Design the base that carries one phase of a motor starter, so that the phase can be taken off its two support rails by itself. It holds about 7 kg on a vertical wall. We need 3,000 a year.

Measure from the tray's middle, x lengthwise. The rails offer M6 studs at (-188, 0) and (164, 0). Four insulating feet fix with M6 at x -63 and 128, y ±23.5. A contactor fixes with M4 at (-187, 28) and (-95, -28). All nuts go on from above.

Identical trays lie alongside at 108 pitch. M6 cabinet bolts stand at (197, ±54) and need a socket of 16 mm outside diameter from above. Live metal hangs 21 mm above the floor, except the heads of the feet's live bolts, which hang 10.8 mm above it at x -14 and 79, y ±23.5. All of it needs 9.5 mm of air. In a short circuit each foot pulls or presses with about 1.3 kN. The tray must pass earth to the rails.

A flat sheet would flex under the feet, so the tray is a shallow pan: 2 mm galvanised steel, laser-cut, with all four edges bent up. It is 400 x 107, which leaves 1 mm to the next tray.

The edges stand 10 high overall, 8 above the floor. Live metal is then 13 mm from the edges, and the bolt heads are 10.8 mm from the floor, both more than the 9.5 asked.

The corners are notched 12 mm each way. Two neighbouring notches make an opening 25 wide, through which the 16 mm socket reaches the cabinet bolt with 1 mm to spare. The same notches keep the bends from meeting, so the brake can fold each side freely.

The feet and the contactor get pressed studs, in holes of 6 and 4 mm, so every nut goes on from above. One rail stud takes a 7 mm hole, the other a 24 x 8 slot. Zinced steel on zinced steel, pulled together by the nuts, carries the earth. The cut edges are broken 0.3.

The part in build123d (millimetres):

```python
"""Tray. Its middle is the origin and its underside is z = 0, but RAIL_X, TRAY_X, STACK_X and CONTACTOR_X count from a point 284 before that middle."""

from build123d import *

SHEET = 2  # rails and trays; their bends have an inside radius of one thickness
EDGE_BREAK = 0.3  # on the cut edges of rails, trays and bus bars
RAIL_X = (83, 461)
RAIL_STUD = 13  # inward from the rail's middle
MOUNT_D = 7  # clears M6
TRAY_L, TRAY_W, TRAY_H, TRAY_NOTCH = 400, 107, 10, 12  # the notches pass a socket of 18 to the cabinet bolts
TRAY_X = 284
TRAY_SLOT = (24, 8)
TRAY_FIX = (RAIL_X[0] + RAIL_STUD, RAIL_X[1] - RAIL_STUD)
STACK_X = 316.5
FOOT_STUD = 29
SINK_L = 133
SINK_W = 33
DISC_H = 14
SIDE_Y = (DISC_H + SINK_W) / 2  # middle of sink, feet and bar: load side -, line side +
CONTACTOR_X = 139
CONTACTOR_EARS = ((-42, 28), (50, -28))


def channel_section(width, height):
    """A U of sheet with its floor on the x axis."""
    with BuildSketch() as section:
        Rectangle(width, height, align=(Align.CENTER, Align.MIN))
        fillet(section.vertices().group_by(Axis.Y)[0], 2 * SHEET)
        with Locations((0, SHEET + height)):
            RectangleRounded(width - 2 * SHEET, 2 * height, SHEET, mode=Mode.SUBTRACT)
    return section.sketch


def cut_edges(blank):
    """Both edges of a folded blank's rim, whose faces are one sheet thick."""
    def across(edge):
        return round(edge.length, 3) == SHEET
    return [edge for face in blank.faces() if any(map(across, face.edges())) for edge in face.edges() if not across(edge)]


with BuildPart() as tray:
    for plane, across, along in ((Plane.XZ, TRAY_L, TRAY_W), (Plane.YZ, TRAY_W, TRAY_L)):
        with BuildSketch(plane):
            add(channel_section(across, TRAY_H))
        extrude(amount=along / 2 - TRAY_NOTCH, both=True)
    chamfer(cut_edges(tray), EDGE_BREAK)
    with BuildSketch(Plane.XY.shift_origin((-TRAY_X, 0, 0))):
        with Locations((STACK_X, 0)), GridLocations(SINK_L + 2 * FOOT_STUD, 2 * SIDE_Y, 2, 2):
            Circle(3)  # pressed studs M6
        with Locations((CONTACTOR_X, 0)), Locations(*CONTACTOR_EARS):
            Circle(2)  # pressed studs M4
        with Locations((TRAY_FIX[0], 0)):
            Circle(MOUNT_D / 2)
        with Locations((TRAY_FIX[1] - TRAY_SLOT[1] + 1, 0)):
            SlotOverall(*TRAY_SLOT)
    extrude(amount=SHEET, mode=Mode.SUBTRACT)

result = tray.part
```
